- This is the dark face panel of a child's talking robot. LEDs behind it must shine through; the board that carries them should stay hidden.
- Datum: centre of the head, an ellipsoid with half axes 60 (x), 48 (y) and 56 mm (z). The panel completes that skin toward −y.
- Seat: a pocket floor 2.1 mm under the skin and 1.9 mm thick, with a 60 × 24 mm opening centred at z 14.
- Surround: a trim band whose bean-shaped inner edge is about 85 × 45 mm and lies 0.9 mm under the skin.
- Holes of 1.85 mm run through the floor along y at x/z 0/34 and ±24/−1. Behind the floor each goes on through a flat pad 4.2 mm across, which ends at y −30.8 for the upper hole and −38.2 for the lower two. Nothing may show from outside.
- Load: 70 N push anywhere, and falls from 850 mm.
- Needed: 50,000 a year.

The panel needs a clear but dark material that takes a blow, so it is smoked polycarbonate, injection moulded in a polished cavity. Acrylic would be clearer but cracks more easily.

It fills the 2.1 mm depth of the pocket, with its front on the head's ellipsoid and its back on the floor. Over the 24 mm opening, 70 N on a strip 24 mm wide gives 420 / 17.6 = 24 MPa, under half of the yield stress. An even thickness also keeps the LED dots from being distorted across the face.

The edge follows the trim band with 0.15 mm of play and 1 degree of draft. It stands 0.9 mm proud of the band, where a plain front corner would be a sharp edge within a child's reach, so that corner is rounded to 0.4 mm all the way round.

Three 1.6 mm pegs on the back pass through the floor. Their ends are heat-staked to heads 3 mm across and 0.7 mm high. That leaves the front free of screws and needs no glue that could creep into view.

The part in CadQuery (millimetres):

```python
"""Visor lens. It lies on the floor of the visor's pocket, and is staked together with the rim."""

import math
import cadquery as cq

DRAFT, RIB_DRAFT = 1, 0.6  # degrees
HEAD_X, HEAD_TOP, HEAD_Z = 60, 56, 116
HEAD_Y = 48  # half depth
BEAN = [(0, 159.7), (16.6, 157), (33.4, 148), (42.2, 137), (45.3, 125.5), (41.2, 115.2), (29, 108.4), (14.5, 110.2), (0, 111.8)]
BEAN_Y = -38  # the depth at which the drafted walls have this outline
RIM_W = 2.9
LENS_PLAY = 0.15
LENS_EDGE = 0.4  # radius of the front corner, which stands proud of the rim
POCKET_DEEP = 2.1
PEG_D = 1.6
STAKE_D = 3
STAKE_H = 0.7
LENS_PEGS = [(0, 150, -30.8), (-24, 115, -38.2), (24, 115, -38.2)]


def slope(degrees):
    return math.tan(math.radians(degrees))


def loop(points):
    return cq.Edge.makeSpline([cq.Vector(*p) for p in points], periodic=True, parameters=list(range(len(points) + 1)))


def egg(x, y, z, at):
    """An ellipsoid with these half axes; its seam lies at the rear."""
    ball = cq.Workplane("XY").sphere(1).rotate((0, 0, 0), (0, 0, 1), 90).val()
    return ball.transformGeometry(cq.Matrix([[x, 0, 0, at[0]], [0, y, 0, at[1]], [0, 0, z, at[2]], [0, 0, 0, 1]]))


def head(inset):
    """The ellipsoid that the face lies on."""
    return egg(HEAD_X - inset, HEAD_Y - inset, HEAD_TOP - inset, (0, 0, HEAD_Z))


def bean(grow):
    """Points (x, z) of the visor's outline, grown outward."""
    outline = BEAN + [(-x, z) for x, z in BEAN[-2:0:-1]]
    line = cq.Edge.makeSpline([cq.Vector(x, z, 0) for x, z in outline], periodic=True)
    places = [(line.positionAt(k / 48), line.tangentAt(k / 48)) for k in range(48)]
    return [(at.x - grow * way.y, at.y + grow * way.x) for at, way in places]


def bean_plug(grow):
    """A drafted prism of that outline through the face; it widens toward the front."""
    wires = []
    for y in (-HEAD_Y - 2, -15):
        points = [(x, y, z) for x, z in bean(grow + (BEAN_Y - y) * slope(DRAFT))]
        wires.append(cq.Wire.assembleEdges([loop(points)]))
    return cq.Solid.makeLoft(wires)


def on_head(x, z, inset):
    """The depth y of the face at (x, z)."""
    return -(HEAD_Y - inset) * math.sqrt(1 - (x / (HEAD_X - inset)) ** 2 - ((z - HEAD_Z) / (HEAD_TOP - inset)) ** 2)


def peg(x, y, z):
    """A drafted peg from the back of the lens, through the pocket's floor."""
    length = y - on_head(x, z, POCKET_DEEP - 0.85)
    return cq.Solid.makeCone(PEG_D / 2, PEG_D / 2 + length * slope(RIB_DRAFT), length, cq.Vector(x, y, z), cq.Vector(0, -1, 0))


def peg_end(x, y, z, staked):
    """The end of a peg: the staked head, or the straight tail of the same volume."""
    at, rear = cq.Vector(x, y, z), cq.Vector(0, 1, 0)
    if staked:
        return cq.Solid.makeCylinder(STAKE_D / 2, STAKE_H, at, rear)
    return cq.Solid.makeCone(PEG_D / 2, PEG_D / 2 - 0.03, STAKE_H * (STAKE_D / (PEG_D - 0.03)) ** 2, at, rear)


staked = True  # as fitted; the part to be moulded is the one with False, whose straight tails pass the holes

lens = (
    cq.Workplane(obj=bean_plug(-RIM_W - LENS_PLAY))
    .intersect(head(0))
    .cut(head(POCKET_DEEP))
    .faces("<Y")
    .edges()
    .fillet(LENS_EDGE)
)
for x, z, y in LENS_PEGS:
    lens = lens.union(peg(x, y, z)).union(peg_end(x, y, z, staked))

result = lens.translate((0, 0, -HEAD_Z))
```
